A lead screw runs inside a closed rail, with a bearing plate at each end. This part keeps the bearing in its plate and carries the limit switch. Datum: screw axis and the plate's inner face; x across, y up.

- Bearing: 8 x 22 x 7, flush with the face; screw 12 mm across, turning
- Plate threads: M3 at (±15, 0); M4 at (±11.5, 11) for two stop buffers
- 5 mm wire passage at (15.5, −7.5)
- Switch: two M2 screws 9.5 apart, 14 mm from the face, seated at y = −15
- Rail inside: x = ±24, y = −18 to 20
- Sliding shoes pass along both sides, from x = ±16 outward, to within 7 mm of the face
- Load: the bearing pushes with up to 700 N away from the plate
- Dry, some grease
- 3,000 a year

Holding a bearing ring and offering a shelf at right angles is a job for one bent sheet. I use 2 mm DC01, laser-cut, folded once and zinc plated.

The flat part is 44 mm wide and ends at y = 17, inside the rail. Its 17 mm hole laps the 22 mm bearing by 2.5 mm all round and clears the screw by the same amount.

The M3 screws lie level with the axis and take the thrust, 350 N each. The sheet bends over about 5 mm between ring and screw. Where the screw and wire holes weaken it, that is 350 x 5 / 14 = 125 MPa. The buffers' studs pass through 4.5 mm holes and clamp the sheet as well.

The shelf stands out 20 mm from the plate, below the screw, with its upper face at y = −15 and two M2 threads for the switch. It is only 26 mm wide, so the shoes pass it with 3 mm to spare on each side. The wide part of the sheet stops at y = −12.5, clear of the bend. A 5 mm hole lets the switch's wires through.

CAD program (CadQuery, mm):

```python
"""Bearing retainer."""

import cadquery as cq

SIDES = (-1, 1)  # left and right
PLATE_LIP = 17
SWITCH_WAY = (15.5, -7.5, 5)  # x, y from the screw's axis, diameter
BUFFER_AT = (11.5, 11)
RETAINER_SCREW_AT = (15, 0)
RETAINER_T, RETAINER_HALF, SHELF_Z, SHELF_L, SHELF_HALF, SWITCH_AT = 2, 22, -17, 20, 13, 14
SWITCH_PITCH = 9.5


def pairs(points):
    """Each point on the left and on the right."""
    return [(side * p[0], *p[1:]) for p in points for side in SIDES]


def block(x, y, z):
    """A box between two values on each axis."""
    return cq.Workplane("XY", origin=(x[0], y[0], z[0])).box(x[1] - x[0], y[1] - y[0], z[1] - z[0], centered=False)


RETAINER_END = BUFFER_AT[1] + 6
RETAINER_STEP = SHELF_Z + 2 * RETAINER_T + 0.5  # the shelf is narrow, so that the guide shoes pass it
RETAINER_HOLES = [(0, 0, PLATE_LIP), SWITCH_WAY, *[(*p, 4.5) for p in pairs([BUFFER_AT])], *[(*p, 3.4) for p in pairs([RETAINER_SCREW_AT])]]

retainer = (
    cq.Workplane("YZ")
    .moveTo(SHELF_Z, SHELF_L)
    .lineTo(SHELF_Z, 2 * RETAINER_T)
    .tangentArcPoint((SHELF_Z + 2 * RETAINER_T, 0), relative=False)
    .lineTo(RETAINER_END, 0)
    .lineTo(RETAINER_END, RETAINER_T)
    .lineTo(SHELF_Z + 2 * RETAINER_T, RETAINER_T)
    .tangentArcPoint((SHELF_Z + RETAINER_T, 2 * RETAINER_T), relative=False)
    .lineTo(SHELF_Z + RETAINER_T, SHELF_L)
    .close()
    .extrude(SHELF_HALF, both=True)
    .union(block((-RETAINER_HALF, RETAINER_HALF), (RETAINER_STEP, RETAINER_END), (0, RETAINER_T)))
)
for x, y, d in RETAINER_HOLES:
    retainer = retainer.cut(cq.Workplane("XY").center(x, y).circle(d / 2).extrude(RETAINER_T))
retainer = retainer.cut(
    cq.Workplane("XZ")
    .workplane(offset=-SHELF_Z)
    .pushPoints(pairs([(SWITCH_PITCH / 2, SWITCH_AT)]))
    .circle(1)
    .extrude(-RETAINER_T)  # M2 for the limit switch
)

result = retainer
```
